A piston lifts the needle of a hot-wax valve by 2 mm. It works at about 130 °C, four a year. Heights are from the floor of its cylinder.

The cylinder is a hard-anodised aluminium bore, 20 mm wide and 19 deep. A fixed stem closes it at 19 and ends the stroke. Inside the stem a 13 mm bore runs from 19 to 43, vented to the outside, then an 8 mm bore from 43 to 58. Air at 0.5 MPa arrives only at the top of that 8 mm bore, yet it must push the piston up.

A return spring, 12.5 mm outside and 9.3 inside, fills 17 to 43 when the valve is shut and pushes down with 64 to 74 N. The needle is 4 mm, threaded M4, with its upper end at 8 when shut; the floor must not be touched then. Seal friction is about 18 N. O-rings of 1.5 mm cord are available.

Air enters above but has to act below, so the piston gets a hollow tail that leads it through. It is turned from brass, which cuts cleanly and runs well on hard-anodised aluminium.

The head is 19.9 mm with one O-ring groove; the 7.8 mm tail has another and seals in the stem's small bore. A 2.5 mm hole comes down the tail and meets a 3.3 mm hole from below. A 2 mm cross hole lets the air out under the head's ring, just above the needle's end. There the head is reduced to 18 mm, so the air can spread around it.

Lift is 0.5 × π/4 × (20² - 4² - 8²) = 126 N. Spring and friction take 74 + 18 = 92 N.

The head's top is at 17, which gives the 2 mm stroke and seats the spring. Its lower end is at 2, so the needle closes first. The needle screws 6 mm into 7.5 mm of M4 thread.

The model, in CadQuery:

```python
"""Needle piston. Air comes down the hollow tail and out under the piston's head.

Drawn with the valve shut; the cylinder's floor lies at z = 25.
"""

import cadquery as cq

CORE = {4: 3.3}

STEM_LOW = 44
PISTON_D, TAIL_D, PISTON_Z, NEEDLE_LIFT = 20, 8, (27, 80), 2
PISTON_RING_Z = 39.5
TAIL_RING_Z = 75
PISTON_PORT_Z = 35
SPRING_Z = STEM_LOW - NEEDLE_LIFT


def bar_form(d, z0, z1, edge=0.5):
    return [(d - 2 * edge, z0), (d, z0 + edge), (d, z1 - edge), (d - 2 * edge, z1)]


def ring_groove(bore, play, z):
    """Squeezes a 1.5 mm cord by 17 %."""
    return [(bore - play, z - 1), (bore - 2.5, z - 1), (bore - 2.5, z + 1), (bore - play, z + 1)]


PISTON_FORM = [
    *bar_form(PISTON_D - 2, PISTON_Z[0], 0)[:2],
    (PISTON_D - 2, PISTON_RING_Z - 3),
    (PISTON_D - 0.1, PISTON_RING_Z - 2),
    *ring_groove(PISTON_D, 0.1, PISTON_RING_Z),
    *bar_form(PISTON_D - 0.1, 0, SPRING_Z, 0.3)[2:],
    (TAIL_D - 0.2, SPRING_Z),
    *ring_groove(TAIL_D, 0.2, TAIL_RING_Z),
    *bar_form(TAIL_D - 0.2, 0, PISTON_Z[1])[2:],
]


def turn(form):
    """A solid about z, from its outline."""
    points = [(0, form[0][1]), *[(d / 2, z) for d, z in form], (0, form[-1][1])]
    return cq.Workplane("XZ").polyline(points).close().revolve(360, (0, 0), (0, 1))


# M4 thread, its core hole and the drill's point
piston_thread = turn([
    (4, PISTON_Z[0]),
    (4, PISTON_Z[0] + 7.5),
    (CORE[4], PISTON_Z[0] + 7.5),
    (CORE[4], PISTON_Z[0] + 29),
]).union(
    cq.Workplane("XZ", origin=(0, 0, PISTON_Z[0] + 29))
    .polyline([(0, 0), (CORE[4] / 2, 0), (0, 0.3 * CORE[4])])
    .close()
    .revolve(360, (0, 0), (0, 1))
)
piston_bore = cq.Workplane("XY", origin=(0, 0, PISTON_Z[1])).circle(2.5 / 2).extrude(-24)
piston_port = (
    cq.Workplane("XZ", origin=(0, 0, PISTON_PORT_Z)).circle(2 / 2).extrude(PISTON_D / 2, both=True)
)

result = turn(PISTON_FORM).cut(piston_thread).cut(piston_bore).cut(piston_port)
```
